- Holds the first lens in front of a 100 W mercury arc and lets the user focus it.
- Datum: the front shoulder of the aluminium sleeve in which it slides; the arc is 94 mm behind that.
- Sleeve: bore 44 mm, from 1 to 32 mm. Behind it is a 40 mm hole into the lamp house.
- Lens: quartz, 25 mm across, 8 mm thick. Its middle must be 22 mm from the arc, adjustable 3 mm either way.
- The user moves and locks it with an M4 × 20 thumb screw at 10 mm, through a 4.4 mm wide slot in the sleeve. The screw's head bears 38.3 mm from the axis.
- Keep clear of everything beyond 84 mm.
- The arc end gets hot; stray light should be absorbed.
- 400 a year.

The lens must stand far behind the sleeve that guides it, so the cell has two diameters. A 43.95 mm collar, 18 mm long, slides in the bore and stays within it over the whole ±3 mm. A 30 mm tube then passes the house's hole and ends at 76 mm.

The lens sits in a 25 mm counterbore, 8 mm deep, against a 1 mm lip, held by ceramic cement because of the heat. The M4 hole goes through the collar; the screw reaches 3.7 mm into it, short of the beam, and clamps the cell when tightened.

Brass is turned easily, can be blackened and doesn't gall in aluminium. The 0.05 mm of play closes if the collar runs about 55 K hotter than the sleeve, so free sliding when hot is to be tested.

The model, in CadQuery:

```python
"""Lens cell. Reaches into the house, to hold its lens 22 from the arc"""

import cadquery as cq

PLAY = 0.05

# The piece's threads at their major diameter
thread = cq.Workplane("YZ", origin=(11, 0, 10)).circle(4 / 2).extrude(23 - 11)

result = (
    cq.Workplane("XY", origin=(0, 0, 4))
    .circle((44 - PLAY) / 2)
    .extrude(22 - 4)
    .faces(">Z")
    .workplane()
    .circle(30 / 2)
    .extrude(76 - 22)
    .faces(">Z")
    .workplane()
    .cboreHole(23, 25, 76 - 68)
    .cut(thread)
)
```
